Cables run up through the hollow first axis of a robot, inside a gear shaft that spins at up to 780 rpm. This part keeps the two apart and keeps gear grease off the cables. Datum: the seat on the turning body at z 0, mm.
- The seat lies in a 118 recess; four M5 threads on a 99 circle. An O-ring lies in the seat round the mouth of an 80 bore, which is 22.5 deep.
- The gearbox's carrier, which turns with that body, has another 80 bore from z −153 to −234, with an O-ring at z −214.
- Between them the spinning shaft has an 86 bore.
- Bought nylon grommets push into both ends; they fit a 70 bore.
- It goes in from above, past both O-rings.
- Cable pull is light.
- Quantity: 600 a year.

Two 80 mm bores and a 70 mm grommet leave a wall of about 5 mm. The part is turned from C45 hollow bar and blackened.

The outside is 79.94 mm. It slides through both bores, seals on both O-rings and clears the spinning shaft by 3 mm all round. The tube reaches z −232, past the lower O-ring and 2 mm short of the carrier's end.

Its foot tapers by 1 mm on the radius over 3 mm of length, so it spreads the lower O-ring without cutting it. At the top a flange, 114 mm across and 6 thick, closes the other O-ring's recess and takes the four M5 screws. Both mouths of the bore are chamfered for the grommets.

The part in FreeCAD (millimetres):

```python
"""J1 cable tube."""

import math
import FreeCAD as App
import Part
from FreeCAD import Vector

LEAD = 1  # lead-in chamfer of seats
PLAY = 0.06  # off the diameter of pilots and pins
CLEAR = {3: 3.4, 4: 4.5, 5: 5.5, 6: 6.6, 8: 9, 10: 11, 12: 13.5, 16: 17.5}
tube, tube_bore, tube_length, tube_flange, tube_pcd = 80, 70, 232, 114, 99
TUBE_SCREWS = range(45, 360, 90)
TUBE_FLANGE_T = 6


def turned(corners):
    """A body of (radius, z) corners, revolved about Z."""
    points = [Vector(r, 0, z) for r, z in corners]
    face = Part.Face(Part.makePolygon(points + points[:1]))
    return face.revolve(Vector(0, 0, 0), Vector(0, 0, 1), 360)


def polar(radius, angle):
    return radius * math.cos(math.radians(angle)), radius * math.sin(math.radians(angle))


bore, outside, flange = tube_bore / 2, (tube - PLAY) / 2, tube_flange / 2
profile = [(bore + LEAD, -tube_length), (outside - LEAD, -tube_length), (outside, 3 - tube_length), (outside, 0), (flange, 0), (flange, TUBE_FLANGE_T - LEAD),
           (flange - LEAD, TUBE_FLANGE_T), (bore + 3, TUBE_FLANGE_T), (bore, TUBE_FLANGE_T - 3), (bore, LEAD - tube_length)]

# screw holes
cuts = [Part.makeCylinder(CLEAR[5] / 2, TUBE_FLANGE_T + 2, Vector(*polar(tube_pcd / 2, a), -1)) for a in TUBE_SCREWS]

piece = turned(profile).cut(cuts)

result = piece
Part.show(result)
```
